If a wafer lift overruns its upper limit, two posts under the frame's top plate must stop the carriage through urethane bumpers, so 400 posts a year are needed, in room air. Each hangs from an M5 thread that goes through 7 mm of plate, with a vacuum flange lying on the far side that it must not touch, and carries at its lower end a bumper 12 mm across and 10 mm high with an M3 screw that reaches 7 mm beyond it. The carriage has to meet the bumper 52.3 mm below the plate; the drive can push with 480 N and air pressure on the lift's bellows adds 102 N, perhaps all on one post, and a screw head 8.5 mm across and 5 mm high sits under the plate with its centre 11.1 mm from the post's axis.

The post's length sets the stopping height: 52.3 less the bumper's 10 leaves 42.3 mm. It is turned from 12 mm bar in 6061-T6, as wide as the bumper, so the urethane is backed over its whole face. That diameter still clears the neighbouring screw head by 0.8 mm.

An M5 stud is cut in one piece with the post. At 6.5 mm it ends 0.5 mm inside the plate, so it can't lift the flange. A relief at its root lets the shoulder seat flat, and the shoulder, not the thread, takes the blow.

A 4 mm cross hole at mid-length takes a tommy bar for tightening the round post. It leaves about 66 mm² of section, and the full 582 N on that is 9 MPa. The lower end has an M3 thread 9 mm deep, which is 2 mm more than the bumper's screw needs.

The model, in build123d:

```python
"""Stop post, the way up that it hangs: its lower end lies on z = 0, and its shoulder meets the plate at z = STOP_L."""

from build123d import *

DOWN = (0, 0, -1)
FRONT = (0, -1, 0)
HIGH = (Align.CENTER, Align.CENTER, Align.MAX)
PITCH = {2: 0.4, 3: 0.5, 4: 0.7, 5: 0.8, 6: 1.0}
COVER_H = 340
COVER_Z = 30
COVER_TOP = COVER_Z + COVER_H
SHEET = 1
FRAME_TOP = COVER_TOP - SHEET - 0.5
PLATE_T, BASE_Z = 16, 62
BASE_TOP, TOP_Z = BASE_Z + PLATE_T, FRAME_TOP - PLATE_T
STROKE = 165
OVERRUN = 2
BUSH_SPAN = 46
BUSH_GROOVE_W = 1.3
BUMPER_D = 12
BUMPER_H = 10
BUMPER_TAP = (3, 9)
CARRIAGE_Z = BASE_TOP + BUMPER_H + OVERRUN
CIRCLIP_PLAY = 0.1  # lets the circlips enter on the shortest bush
CARRIAGE_H = BUSH_SPAN - 2 * (BUSH_GROOVE_W + CIRCLIP_PLAY)
CARRIAGE_TOP = CARRIAGE_Z + CARRIAGE_H
STOP_Z = CARRIAGE_TOP + STROKE + OVERRUN + BUMPER_H
STOP_L, STOP_M, STOP_STUD, TOMMY_D = TOP_Z - STOP_Z, 5, 6.5, 4


def seats(points, out):
    """Places on a face, with z along its outward direction."""
    return [Plane(origin=point, z_dir=out).location for point in points]


def drill(points, out, d, depth):
    with Locations(*seats(points, out)):
        Cylinder(d / 2, depth, align=HIGH, mode=Mode.SUBTRACT)


def tap(points, out, m, depth):
    """Blind threads, with the core hole three pitches deeper."""
    drill(points, out, m, depth)
    drill(points, out, m - PITCH[m], depth + 3 * PITCH[m])


def half_section(*points):
    """The section of a turned piece, from (diameter, z) pairs."""
    with BuildSketch(Plane.XZ) as section:
        Polygon(*[(d / 2, z) for d, z in points], align=None)
    return section.sketch


neck, end = STOP_M - 1.2, STOP_L + STOP_STUD
with BuildPart() as post:
    revolve(half_section(
        (0, 0), (BUMPER_D, 0), (BUMPER_D, STOP_L), (neck, STOP_L), (neck, STOP_L + 1.6), (STOP_M, STOP_L + 1.6),
        (STOP_M, end - 0.6), (neck, end), (0, end)), Axis.Z)
    tap([(0, 0, 0)], DOWN, *BUMPER_TAP)
    drill([(0, -BUMPER_D / 2, STOP_L / 2)], FRONT, TOMMY_D, BUMPER_D)  # for a tommy bar

result = post.part
```
